A floating bumper on a round robot needs a part under its right half that keeps it from lifting or coming off. Radii are from the robot's centre, bearings from straight ahead, heights from the floor.

- The bumper's foot is at height 20.7, with holes for 2.2 mm screws at radius 149, bearings 13.5, 50 and 86.5.
- The chassis has a wall at radius 140 and, from height 21, a ledge out to 145.
- Sensor bays reach 145.5 at bearings 0 and 73.5; a brush housing of radius 15.7 stands 90 mm right and 90 mm ahead.
- Behind the bumper's right end the chassis steps out to radius 148. The step's face slants from 3 mm behind the centre line, at 139 mm to the right, to 6.4 mm behind it, at 148 mm.
- The bumper moves back 3 mm and must stop there.
- At the right end a keeper on the chassis, heights 21 to 26, has faces 1.52 mm ahead of the centre line and 146.05 mm to the right. It must hold that end ahead and outward only.
- Stay above height 15 and within radius 153.
- 200,000 a year.

The part is a flat ABS arc, 2.7 mm thick, from radius 143.5 to 152.5. Its inner edge runs 1.5 mm under the chassis's ledge, with 0.3 mm of height to spare, so the bumper floats but can't lift.

The inner edge is cut back wherever the chassis bulges. At the front sensor bay it is relieved to 148.5, exactly the 3 mm of travel, and so that bay is the stop. Round the brush housing the bite has a radius of 18.8, the housing plus travel and 0.1 mm. The strip's right end is cut off 3.8 mm ahead of the chassis's step, the travel plus 0.8 mm.

At the right end a peg stands up into the keeper, 0.02 mm behind its front face and 0.25 mm inside its outer one. Nothing holds it rearward. A knock near this end pushes it back freely, and a knock at the other end makes it the pivot.

Three screws go in from below, with their heads in recesses 1.5 mm deep. The lower edges are bevelled inside and rounded outside. The strip draws straight from a plain two-part mould.

CAD program (build123d, mm):

```python
"""Right bumper strip. One half of the lower strip. Its inner edge runs under the chassis's ledge, and the peg at its end stands in the chassis's keeper."""

from math import acos, cos, radians, sin, tan
from build123d import *

DRAFT = 0.6
CLEAR_S = 2.5
LEDGE = 21
TOP = 76
NOTCH, NOTCH_SLOPE = (139, -3), 0.38  # where the rear half steps in for the bumper
BRUSH = (90, 90)
POCKET_R = 14
STRIP_R = (143.5, 152.5)
STRIP_SCREW_R = 149
STRIP_SCREWS = (13.5, 50, 86.5)
STRIP_PINS = (25, 66)
STRIP_Z = (18, 20.7)
BUMPER_TRAVEL = 3
STRIP_NOTCH = (62, 14, 1.5)  # bearing, length and depth of the notch in the strip's inner edge
PEG_X = (143.2, 145.8)
PEG_Y = (-0.5, 1.5)
CLIFF_BEARINGS = (0, 73.5, -73.5)
BUMP_R = 145.5


def slope(angle):
    return tan(radians(angle))


def bearing(r, angle):
    """The point at radius r, so many degrees to the right of straight ahead."""
    return (r * sin(radians(angle)), r * cos(radians(angle)))


def outline(*corners):
    """A sketch through corners (x, y), or (x, y, radius) where one is rounded."""
    points, ends = [Vector(*c[:2]) for c in corners], []
    for k, corner in enumerate(corners):
        at, r = points[k], corner[2] if len(corner) > 2 else 0
        back, on = (points[k - 1] - at).normalized(), (points[(k + 1) % len(points)] - at).normalized()
        half = acos(max(-1, min(1, back.dot(on)))) / 2
        ends.append((at + back * r / tan(half), at + (back + on).normalized() * r * (1 / sin(half) - 1), at + on * r / tan(half)) if r else (at, None, at))
    edges = []
    for k, (start, middle, end) in enumerate(ends):
        if middle is not None:
            edges.append(Edge.make_three_point_arc(start, middle, end))
        if (ends[(k + 1) % len(ends)][0] - end).length > 1e-5:
            edges.append(Edge.make_line(end, ends[(k + 1) % len(ends)][0]))
    face = Face(Wire(edges))
    return face if face.normal_at().Z > 0 else -face


def symmetric(*right):
    """A sketch from the corners of its right half."""
    return outline(*right, *[(-c[0], *c[1:]) for c in reversed(right)])


def rect(x0, x1, y0, y1, r=0):
    return outline((x0, y0, r), (x1, y0, r), (x1, y1, r), (x0, y1, r))


def centred(w, h, r=0, at=(0, 0)):
    return rect(at[0] - w / 2, at[0] + w / 2, at[1] - h / 2, at[1] + h / 2, r)


def prism(sketch, z0, z1, draft=DRAFT):
    """The sketch, true to size at z0, extruded to z1 with its sides leaning in by the draft."""
    solid = Solid.extrude(Pos(0, 0, z0) * sketch, (0, 0, z1 - z0))
    sides = [face for face in solid.faces() if abs(face.normal_at().Z) < 0.5]
    return solid.draft(sides, Plane((0, 0, z0), z_dir=(0, 0, z1 - z0)), draft) if draft else solid


def post(at, d, z0, z1, draft=DRAFT):
    """A round boss or hole, d across at z0, that narrows toward z1."""
    plane = Plane((*at, z0), x_dir=(1, 0, 0), z_dir=(0, 0, z1 - z0))
    return Solid.make_cone(d / 2, d / 2 - abs(z1 - z0) * slope(draft), abs(z1 - z0), plane) if draft else Solid.make_cylinder(d / 2, abs(z1 - z0), plane)


def hole(at, d, z0, z1):
    return post(at, d, z0, z1, 0)


def turned(*corners, at=(0, 0), arc=360):
    """A profile of (radius, z) revolved about an upright axis; a part turn lies evenly about +y."""
    start = Rot(0, 0, 90 - arc / 2 if arc < 360 else 90)
    return Pos(*at) * start * Solid.revolve(Plane.XZ * outline(*corners), arc, Axis.Z)


def around(bearings, *solids):
    return [Rot(0, 0, -angle) * s for angle in bearings for s in solids]


def join(*solids):
    add(list(solids))


def cut(*solids):
    add(list(solids), mode=Mode.SUBTRACT)


def handed(part, side, about=Plane.YZ):
    """The right-hand piece, or its mirror image for the left."""
    with BuildPart() as piece:
        add(part)
        if side < 0:
            mirror(about=about, mode=Mode.REPLACE)
    return piece.part


def rear_half(inset=0, ahead=0):
    """All that lies behind the step where the bumper ends."""
    edge = lambda x: (x, NOTCH[1] - NOTCH_SLOPE * (x - NOTCH[0]) - inset + ahead)
    return symmetric(edge(118), edge(170), (170, -170))


def ahead_of_step(more=0, draft=-DRAFT):
    return prism(rear_half(ahead=BUMPER_TRAVEL + 0.8 + more), STRIP_Z[0] - 1, TOP + 1, draft)


side = 1

(inner, outer), (low, high), relief = STRIP_R, STRIP_Z, BUMP_R + BUMPER_TRAVEL
with BuildPart() as strip:
    join(turned((inner, low + 1), (inner + 1.2, low), (outer, low, 1), (outer, high), (inner, high), arc=200) & prism(rect(0.1, 160, -20, 160), 0, 30, 0))
    join(prism(rect(*PEG_X, *PEG_Y), low + 1, LEDGE + 2.5, 0))
    cut(ahead_of_step(), prism(symmetric((14, relief), (27, relief - 9)), 0, 30, 0), hole(BRUSH, 2 * POCKET_R + 9.6, 0, 30))
    cut(*around(CLIFF_BEARINGS[1:2], prism(outline((-27.5, 138), (-13, relief + 0.5, 12), (8, relief + 1.8, 40), (22, relief - 0.6, 6), (30, 138)), 0, 30, 0)))
    cut(*around(STRIP_NOTCH[:1], prism(centred(STRIP_NOTCH[1], 2 * STRIP_NOTCH[2], 0.5, (0, inner)), low - 0.1, low + 1.4, 3)))
    for a in STRIP_SCREWS:
        cut(post(bearing(STRIP_SCREW_R, a), 4.8, low - 1, low + 1.5, 2), hole(bearing(STRIP_SCREW_R, a), CLEAR_S, low, high))
    cut(*[post(bearing(STRIP_SCREW_R, a), 3.2, low - 0.2, low + 0.8, 35) for a in STRIP_PINS])

result = handed(strip.part, side)
```
